- Binds the inside of a twist-lock plug into one solid core, so that the hand's turn and the cord's pull reach the blade carrier.
- Measured back from the plug's face along its axis: the carrier's disc, 34 across, ends at 5, and its barriers reach 29. Three crimps end at 15.5. Cores of 4 mm converge between 19.5 and 32. A PVC jacket, 11 across, begins at 33.
- A soft PVC skin is moulded over it afterwards and must bond to it. The finished plug is about 41 across as far as 39.
- Room: radius 18 as far as 46, then radius 9 to 52.
- Pull on the jacket: 133 N for a minute.
- Live parts at 250 V inside; no voids round them.
- 50,000 a year.

Hard PVC answers most of this. It fuses to the jacket and to the later skin, and it is stiff enough to pass the turn on. I use a 65 Shore D, V-0 grade, insert moulded round the wired carrier.

The form is a bell. A flange of radius 17 meets the carrier's disc, and the body narrows from 14.2 at 19.5 to 7.8 at 31, following the cores inward. It then runs as a sleeve along the jacket to 48. That fuses 15 mm of jacket, 15 x π x 11 = 518 mm², so 133 N is 0.26 MPa in shear.

Left plain, the sleeve would leave the soft skin more than 12 mm thick. Five fins fill that space. Four reach radius 17 and the last 15.5, with tips 1.2 thick. They divide the skin into rings about 5 wide and key it against sliding. The fins taper by 3.5 degrees a side, so two halves parted through the axis release them.

The part in FreeCAD (millimetres):

```python
"""Plug inner moulding. A solid, finned bell of hard PVC behind the carrier, round crimps, cores and jacket."""

import FreeCAD as App
import Part
from FreeCAD import Vector
from math import cos, degrees, pi, radians, sin, tan

FINE_DRAFT = 0.6
CORD_D = 11
CORE_D = 4
STRANDS_D = 2.44
LAY_R, FAN_BEND = 2.35, 5  # circle of the cores in the jacket, and their bends where they fan out
CRIMP_R, CRIMP_LONG, NECK_LONG, NECK_LEG = 0.92, 6, 1.5, 0.4
BLADE_R, BLADE_T, BLADE_BEND_R = 12.7, 1.52, STRANDS_D / 2
BLADE_ANGLES = (35, 131, 251)  # where the curves of earth, X and Y begin
HEAD_W = 9.4
EARTH_W, FLANGE_ANGLE, FLANGE_LEG = 7, 85, 2
LAND = 1.6  # the die needs a narrow flat on each side of the earth's curve
EARTH_CURVE = EARTH_W - 2 * LAND
PLUG_LONG = 74.5
CARRIER_D, CARRIER_BACK = 34, 5
BARREL_X, SHOULDER_END = 2.2, 8  # behind the carrier a blade widens into the channel of its barrel
BARRIERS, VANES = (88, 180, 310), (54, 147, 213, 274, 346)  # angles between and beside the poles
VANE_T, VANE_FROM, VANE_END = 2.2, 6, 22.5
VANE_OUTLINE = [(10.8, CARRIER_BACK), (10.6, 20), (1.5, 29)]  # radius, y
PLUG_FAN = (17.7, 19.5, 32, 33)  # insulation begins, first bend, second bend, jacket begins
PLUG_LAY = 15  # angle of the earth core in the jacket
BELL = [(CARRIER_D / 2, CARRIER_BACK), (CARRIER_D / 2, 8), (15, 8.5), (14.8, 15), (14.2, 19.5), (7.8, 31), (7.8, 47), (CORD_D / 2, 48)]  # radius, y
BELL_FINS = [(17, 20), (17, 26.5), (17, 33), (17, 39.5), (15.5, 45)]  # radius, y
FIN_TIP, FIN_DRAFT = 1.2, 3.5
BLADES = [App.Placement(Vector(0, 0, 0), App.Rotation(Vector(0, 1, 0), 90 - angle)) for angle in BLADE_ANGLES]
BARREL = Vector(BARREL_X, 0, BLADE_R - BLADE_T / 2 - BLADE_BEND_R)


def turned(outline, fins=()):
    """A solid about an end's axis, with tapered fins round it."""
    profiles = [[(0, outline[0][1]), *outline, (0, outline[-1][1])]]
    for r, y in fins:
        root = FIN_TIP / 2 + r * tan(radians(FIN_DRAFT))
        profiles.append([(0, y - root), (r, y - FIN_TIP / 2), (r, y + FIN_TIP / 2), (0, y + root)])
    solids = []
    for profile in profiles:
        wire = Part.makePolygon([Vector(r, y, 0) for r, y in profile + profile[:1]])
        solids.append(Part.Face(wire).revolve(Vector(0, 0, 0), Vector(0, 1, 0), 360))
    body = solids[0]
    for fin in solids[1:]:
        body = body.fuse(fin)
    return body


def fan(crimp, angle, steps, end):
    """A core's way from behind its crimp, into the jacket and out of the boot."""
    x, z = crimp.x, crimp.z
    start, first, second, _ = steps
    u, w = LAY_R * cos(radians(angle)), LAY_R * sin(radians(angle))
    points = [Vector(x, start, z), Vector(x, first, z), Vector(u, second, w), Vector(u, end, w)]

    edges = []
    last = points[0]
    for before, corner, after in zip(points, points[1:], points[2:]):
        back = (before - corner).normalize()
        ahead = (after - corner).normalize()
        half = back.getAngle(ahead) / 2
        leg = FAN_BEND / tan(half)
        middle = corner + (back + ahead).normalize() * (FAN_BEND / sin(half) - FAN_BEND)
        bend_start, bend_end = corner + back * leg, corner + ahead * leg
        edges.append(Part.LineSegment(last, bend_start).toShape())
        edges.append(Part.Arc(bend_start, middle, bend_end).toShape())
        last = bend_end
    edges.append(Part.LineSegment(last, points[-1]).toShape())

    section = Part.Wire([Part.Circle(points[0], Vector(0, 1, 0), CORE_D / 2).toShape()])
    return Part.Wire(edges).makePipeShell([section], True, False)


def channel(y, r, steps):
    """The outline at y of a strip that starts as the U of a barrel; each further step is a length and the angle it turns."""
    bend = r + BLADE_T / 2
    steps = [(NECK_LEG, 0), (pi * bend, 180), *steps]
    x, z, heading = BARREL.x - NECK_LEG, BARREL.z - bend, 0
    stations = [(x, z, heading)]
    for length, turn in steps:
        half = radians(turn) / 2
        chord = length / 2 * (sin(half / 2) / (half / 2) if turn else 1)
        for _ in range(2):  # the middle and the end of the step
            x += chord * cos(heading + half / 2)
            z += chord * sin(heading + half / 2)
            heading += half
            stations.append((x, z, heading))
    right = [Vector(x + BLADE_T / 2 * sin(a), y, z - BLADE_T / 2 * cos(a)) for x, z, a in stations]
    left = [Vector(x - BLADE_T / 2 * sin(a), y, z + BLADE_T / 2 * cos(a)) for x, z, a in stations]

    outline = []
    for k, (_, turn) in enumerate(steps):
        start, middle, end = right[2 * k:2 * k + 3]
        outline.append(Part.Arc(start, middle, end) if turn else Part.LineSegment(start, end))
    outline.append(Part.LineSegment(right[-1], left[-1]))
    for k, (_, turn) in reversed(list(enumerate(steps))):
        end, middle, start = left[2 * k:2 * k + 3]
        outline.append(Part.Arc(start, middle, end) if turn else Part.LineSegment(start, end))
    outline.append(Part.LineSegment(left[0], right[0]))
    return Part.Wire([curve.toShape() for curve in outline])


def make_blade(earth):
    """Shoulder, neck and crimped barrel behind the carrier, with the stripped end that swells behind them."""
    curve = EARTH_CURVE if earth else HEAD_W
    steps = [(BARREL_X, 0), (curve, degrees(curve / BLADE_R))]
    if earth:
        bend = BLADE_BEND_R + BLADE_T / 2
        steps += [(LAND, 0), (bend * radians(FLANGE_ANGLE), FLANGE_ANGLE), (FLANGE_LEG, 0)]
    outline = channel(CARRIER_BACK, BLADE_BEND_R, steps)
    shoulder = Part.Face(outline).extrude(Vector(0, SHOULDER_END - CARRIER_BACK, 0))

    start = SHOULDER_END + NECK_LONG
    neck = Part.makeLoft([
        channel(SHOULDER_END, BLADE_BEND_R, [(NECK_LEG, 0)]),
        channel(start, CRIMP_R, [(NECK_LEG, 0)]),
    ], True)
    crimp = turned([
        (CRIMP_R + BLADE_T, start),
        (CRIMP_R + BLADE_T, start + CRIMP_LONG),
        (CRIMP_R, start + CRIMP_LONG),
        (STRANDS_D / 2, PLUG_FAN[0]),
    ]).translated(BARREL)
    return shoulder.fuse(neck).fuse(crimp)


def carrier_outside():
    """Barriers part the three crimps; with the vanes they guide the cores and break up the mass of the inner moulding."""
    walls = []
    for angles, start, end in ((BARRIERS, -VANE_T / 4, VANE_OUTLINE[-1][1]), (VANES, VANE_FROM, VANE_END)):
        inset = (end - CARRIER_BACK) * tan(radians(FINE_DRAFT))
        wall = Part.makeWedge(
            start, CARRIER_BACK, -VANE_T / 2, -VANE_T / 2 + inset, start + inset,
            start + BLADE_R, end, VANE_T / 2, VANE_T / 2 - inset, start + BLADE_R - inset,
        )
        for angle in angles:
            walls.append(wall.rotated(Vector(0, 0, 0), Vector(0, 1, 0), -angle))
    return walls[0].multiFuse(walls[1:]).common(turned(VANE_OUTLINE))


part = turned(BELL, BELL_FINS).cut(carrier_outside())

for k, place in enumerate(BLADES):
    blade = make_blade(k == 0)
    blade.Placement = place
    part = part.cut(blade)

for k, place in enumerate(BLADES):
    crimp = place.multVec(BARREL)
    part = part.cut(fan(crimp, PLUG_LAY + 120 * k, PLUG_FAN, PLUG_LONG + 1))

# The room that the jacket takes in the moulding
part = part.cut(Part.makeCylinder(CORD_D / 2, PLUG_LONG - PLUG_FAN[-1], Vector(0, PLUG_FAN[-1], 0), Vector(0, 1, 0)))

result = part.removeSplitter()
Part.show(result)
```
